A small reduction gear is wanted for the drive of a toy's roller. It takes its motion from an acetal pinion and passes it to a shaft by a pair of flats.

Datum: the shaft's axis, with w along it.

- Driving pinion: 10 teeth, module 0.4, pressure angle 20°, profile shift +0.3, axis 8.0 mm away. This gear must turn three times slower.
- Shaft end: 3.2 mm round with flats 2.7 mm apart, from w 11.2 to 12.7. A shoulder at w 11.2 supports the gear.
- A tyre turns beneath, up to w 10.6. A cover's fixed bosses stand at w 12.85.
- A fixed boss of 5.4 mm diameter stands 9.28 mm from the axis.
- Torque on the shaft: 10 mN m, 17 at most.
- It must slide onto the shaft by hand.
- 400,000 a year, four per toy.

Three times 10 gives 30 teeth, and (10 + 30) × 0.4 / 2 = 8.0 mm matches the given distance. The pinion is shifted by +0.3, so this gear is shifted by −0.3 to keep that distance. The shift also brings its tip radius down to 6.28 mm. The fixed boss begins 9.28 − 2.7 = 6.58 mm from the axis, which leaves 0.3 mm.

The face is 1.5 mm wide and fills the shaft's flats. That leaves 0.6 mm above the tyre and 0.15 mm under the cover's bosses. At 17 mN m the tooth force is 17 / 6 = 2.8 N.

PA6 is chosen because the pinion is acetal, and the two plastics run together with less wear than a pair of the same kind. The gear is a flat injection moulding. Its opening is 0.05 mm larger than the shaft end all across, so it slides on and rests on the shoulder.

The model, in CadQuery:

```python
"""Second gear."""

from math import acos, cos, degrees, pi, radians, sin, tan
import cadquery as cq

SLIP = 0.05  # by which the opening is larger than the shaft end, all across
MODULE, PRESSURE, SHIFT, DEDENDUM = 0.4, 20, 0.3, 1.3
BACKLASH = 0.06
SECOND_Z = 30
NECK_D, NECK_FLATS, SECOND_W = 3.2, 2.7, (4.7, 6.3, 11.2, 12.7)  # w along the shaft: its own pinion, its neck, this gear


def polar(r, angle):
    return r * cos(radians(angle)), r * sin(radians(angle))


def involute(angle):
    return tan(angle) - angle


def tooth_half(teeth, shift, radius):
    """Half the angle that a tooth fills at this radius."""
    pitch, pressure = MODULE * teeth / 2, radians(PRESSURE)
    thick = MODULE * (pi / 2 + 2 * shift * tan(pressure)) - BACKLASH
    return thick / (2 * pitch) + involute(pressure) - involute(acos(min(1, pitch * cos(pressure) / radius)))


def gear(plane, teeth, shift=0.0):
    """The outline of an involute spur gear on this workplane, with a tooth on +x."""
    pitch = MODULE * teeth / 2
    root, tip = pitch - MODULE * (DEDENDUM - shift), pitch + MODULE * (1 + shift - 0.3 * max(shift, 0))
    start = pitch * cos(radians(PRESSURE))  # the base circle, which lies outside the root here
    middle = (start + tip) / 2

    def flank(k, radius, way):
        return polar(radius, 360 * k / teeth + way * degrees(tooth_half(teeth, shift, radius)))

    profile = plane.moveTo(*flank(0, root, -1))
    for k in range(teeth):
        if k > 0:
            profile = profile.lineTo(*flank(k, root, -1))
        profile = (
            profile.lineTo(*flank(k, start, -1))
            .threePointArc(flank(k, middle, -1), flank(k, tip, -1))
            .lineTo(*flank(k, tip, 1))
            .threePointArc(flank(k, middle, 1), flank(k, start, 1))
            .lineTo(*flank(k, root, 1))
        )
    return profile.close()


def neck_end(plane, high, more=0.0):
    """The shaft's end, whose two flats take this gear's torque; more widens it all across, for the gear's opening."""
    flats = plane.rect(6, NECK_FLATS + more).extrude(high)
    return plane.circle((NECK_D + more) / 2).extrude(high).intersect(flats)


wheel0, wheel1 = SECOND_W[2:]
base = cq.Workplane("XY", origin=(0, 0, wheel0))
wheel = gear(base, SECOND_Z, -SHIFT).extrude(wheel1 - wheel0)
wheel = wheel.cut(neck_end(base, wheel1 - wheel0, SLIP))

result = wheel
```
